- Closes the back of the pocket in which a breaker's hand lever swings, and keeps fingers from the ratchets behind.
- x runs inward from the cover's face, y to the operator's left, z up.
- Pocket: open at its back, x = 37; y −88 to −60, z 56 to 290.
- Support: frame plate with its outer face at y = −46; two M4 threads at x = 50, z = 200 and 235.
- Lever: 6 mm thick, centred on y = −74. It crosses the pocket's back between z = 65 and 162. Its upright blade reaches z = 228 and is in place before this part is fitted from the front.
- A pawl on the lever swings through as well, out to y = −65, between z = 100 and 158.
- Visible from outside. 4,000 a year.

This is a screen with one fixing side, so I cut it from 1.5 mm steel sheet and bend it once. A black powder coat hides it at the bottom of the pocket.

The screen stands 0.5 mm behind the pocket and covers it from z = 54 to 294. A flange, 51 mm high, turns back along the frame plate and takes the two M4 screws in 4.5 mm holes.

The slot is 9 mm wide, 1.5 mm clear of the lever on each side. It runs from z = 62, below the pulled lever, up to 230, because the shield has to pass over the upright blade when it is fitted. Only from z = 97 to 160 is it widened, to y = −64, for the pawl.

There it is 14.5 mm wide. With the lever upright, 7 mm stay open beside it. With the lever pulled, its present plate leaves some 27 mm of that height bare, and a finger could enter: a test finger is 12 mm thick, and the ratchets lie behind. A narrower slot is no cure, as lever and pawl alone take 12 mm. So the lever itself has to fill the slot. I ask its designer to extend the plate at the back, under an arc of 66 mm radius about the lever's axis that runs from the top edge to x = 100, z = 157 with the lever upright. Throughout the pull the plate then fills the slot up to z = 155, 22 mm higher than the present one does when fully pulled. Only 7 mm stay open beside the lever, and 5 mm of the wide part above it. The shield is to be fitted only with that lever: with the present one, a finger still reaches the ratchets.

The model, in build123d:

```python
"""Lever shield. It closes the back of the lever's pocket, and keeps fingers from the ratchets."""

import math
from build123d import *

LEVER_Y = -74
LEVER_SLOT = 28
LEVER_SLOT_Z = (56, 290)
POCKET_X = 37


def about(middle, size):
    return middle - size / 2, middle + size / 2


def polar(centre, radius, angle):
    return centre[0] + radius * math.cos(math.radians(angle)), centre[1] + radius * math.sin(math.radians(angle))


def heading(a, b):
    return math.degrees(math.atan2(b[1] - a[1], b[0] - a[0]))


FRAME_Y, FRAME_T = 42, 4
FRAME_OUT = FRAME_Y + FRAME_T
LEVER_T = 6
SHIELD_T, SHIELD_SCREWS = 1.5, ((50, 200), (50, 235))
CUT = Mode.SUBTRACT
X, Y, Z = Vector(1, 0, 0), Vector(0, 1, 0), Vector(0, 0, 1)


def outline(*corners, r=0):
    """A polygon through (u, v) or (u, v, radius) corners; r rounds those that name no radius."""
    face = Face(Wire.make_polygon([c[:2] for c in corners]))
    for c in corners:
        if radius := (c[2] if len(c) > 2 else r):
            face = face.fillet_2d(radius, [face.vertices().sort_by_distance((*c[:2], 0))[0]])
    return face


def folded(t, r, *points):
    """The section of a strip, t thick, bent with the inside radius r along its middle line."""
    ways = [heading(a, b) for a, b in zip(points, points[1:])]
    left, right = [], []
    for point, before, after in zip(points, ways[:1] + ways, ways + ways[-1:]):
        turn = (after - before + 180) % 360 - 180
        for edge, side in ((left, 1), (right, -1)):
            radius = 0 if not turn else r if turn * side > 0 else r + t
            edge.append((*polar(point, side * t / 2 / math.cos(math.radians(turn / 2)), before + turn / 2 + 90), radius))
    return outline(*right, *left[::-1])


def drawn(face, way, draft):
    """A face extruded along a vector, with draft on its walls."""
    solid = Solid.extrude(face, way)
    walls = [wall for wall in solid.faces() if abs(wall.normal_at().dot(way)) < 1e-4]
    return solid.draft(walls, Plane(face.center(), z_dir=way), draft) if draft else solid


def block(x, y, z, pull="z", draft=0.0, r=0.0, mode=Mode.ADD):
    """A block between pairs of coordinates. Along pull it tapers from the first to the second; r rounds the edges that run that way."""
    spans, k = (x, y, z), "xyz".index(pull)
    way = (X, Y, Z)[k] * (spans[k][1] - spans[k][0])
    root = Plane([s[0] if i == k else sum(s) / 2 for i, s in enumerate(spans)], x_dir=(X, Y, Z)[k - 2], z_dir=way)
    face = Face.make_rect(*(abs(s[1] - s[0]) for s in (spans[k - 2], spans[k - 1])))
    face = root * (face.fillet_2d(r, face.vertices()) if r else face)
    add(drawn(face, way, draft), mode=mode)


def rods(d, axis, span, *centres, draft=0.0, mode=Mode.ADD):
    """Round bosses or holes along an axis; centres give the two other coordinates. They taper from the span's first end."""
    k, length = "xyz".index(axis), abs(span[1] - span[0])
    roots = [Plane((*c[:k], span[0], *c[k:]), z_dir=(X, Y, Z)[k] * (span[1] - span[0])) for c in centres]
    tip = d / 2 - length * math.tan(math.radians(draft))
    add([Solid.make_cone(d / 2, tip, length, p) if draft else Solid.make_cylinder(d / 2, length, p) for p in roots], mode=mode)


def prism(face, axis, span, mode=Mode.ADD, draft=0.0):
    """An outline in the two other coordinates, extruded along the axis. It tapers from the span's first end."""
    k = "xyz".index(axis)
    plane = (Plane.YZ.offset(span[0]), Plane.XZ.offset(-span[0]), Plane.XY.offset(span[0]))[k]
    add(drawn(plane * face, (X, Y, Z)[k] * (span[1] - span[0]), draft), mode=mode)


t, x = SHIELD_T, POCKET_X + SHIELD_T / 2 + 0.5
(right, left), pawl = about(LEVER_Y, LEVER_T + 3), LEVER_Y + 10  # the slot is wider where the pawl swings through; there the lever's plate has to fill it
with BuildPart() as shield:
    prism(folded(t, t, (58, -FRAME_OUT - t / 2), (x, -FRAME_OUT - t / 2), (x, -56)), "z", (192, 243))
    block(about(x, t), (LEVER_Y - LEVER_SLOT / 2 - 0.5, -54), (LEVER_SLOT_Z[0] - 2, LEVER_SLOT_Z[1] + 4), "x", 0, 2)
    prism(outline((right, 62), (left, 62), (left, 97), (pawl, 97), (pawl, 160), (left, 160), (left, 230), (right, 230), r=2), "x", about(x, t), CUT)
    rods(4.5, "y", (-FRAME_OUT - t, -FRAME_OUT), *SHIELD_SCREWS, mode=CUT)

result = shield.part
```
